Three AA cells lie side by side in a toy's battery box, 14.7 mm apart and alternately turned. At each end one conductor must join the cap of one cell to the spring under its neighbour. The cells' axes are 7.2 mm above the floor of the box. The conductor drops into a slot 0.5 mm wide, 24.8 mm long and 11.75 mm deep, and plastic keepers overlap its ends by about 1 mm on the cells' side. The spring is 5.5 mm across, of 0.5 mm wire, and is soldered on. The current is 0.5 A in play and 1.5 A for moments. The contact has to resist damp and a leaking cell for a while. 400,000 a year.

The slot asks for a flat plate, and nothing has to flex, because the springs do that. I stamp it from 0.4 mm DC01 strip in a progressive die and nickel it against corrosion. The plate is 24.7 × 11.65 mm, which fills the slot with 0.1 mm to spare each way. Its corners are rounded by 0.5 mm, so it slides in without shaving the plastic.

Two dimples stand 0.7 mm toward the cells, 14.7 mm apart and 7.2 mm up, on the cells' axes. They are the same on purpose. One meets a cap at a defined spot. The other centres the spring for soldering: its foot is 4.4 mm across, and the coil's inside is 4.5 mm. With both ends alike, the same piece serves at either end of the box. A 1.5 mm hole lies midway between them.

At 1.5 A a steel strip this wide loses next to nothing.

CAD program (CadQuery, mm):

```python
"""Bridge contact."""

import cadquery as cq

WALL = 1.5
DOOR_Y = 19
CELL_D = 14.3
CELL_PITCH = 14.7
CELL_Y = 12.6
CONTACT_T = 0.4
CONTACT_W = 10
DIMPLE_D = 3
DIMPLE_H = 0.7
CONTACT_HOLE = 1.5

BAY_FLOOR = CELL_Y - CELL_D / 2 - 0.05
BAY_RIM = DOOR_Y - WALL - 0.35
CONTACT_H, DIMPLE_Y = BAY_RIM - BAY_FLOOR - 0.1, CELL_Y - BAY_FLOOR
BRIDGE_CONTACT = (CONTACT_W + CELL_PITCH, [-CELL_PITCH / 2, CELL_PITCH / 2], DIMPLE_Y)


def contact(width, dimples, hole):
    """A flat contact: x across the cells, y up from the bay's floor, z toward the cell. A dimple meets a cell's cap or centres a spring."""
    plate = (
        cq.Workplane("XY")
        .box(width, CONTACT_H, CONTACT_T, centered=(True, False, False))
        .edges("|Z")
        .fillet(0.5)
    )
    cone = cq.Solid.makeCone(DIMPLE_D / 2 + DIMPLE_H, DIMPLE_D / 2, DIMPLE_H)
    cones = (
        cq.Workplane("XY")
        .pushPoints([(x, DIMPLE_Y) for x in dimples])
        .eachpoint(lambda loc: cone.moved(loc))
    )
    bore = cq.Workplane("XY").center(0, hole).circle(CONTACT_HOLE / 2).extrude(1)
    return plate.union(cones.translate((0, 0, CONTACT_T))).cut(cones).cut(bore)


result = contact(*BRIDGE_CONTACT)
```
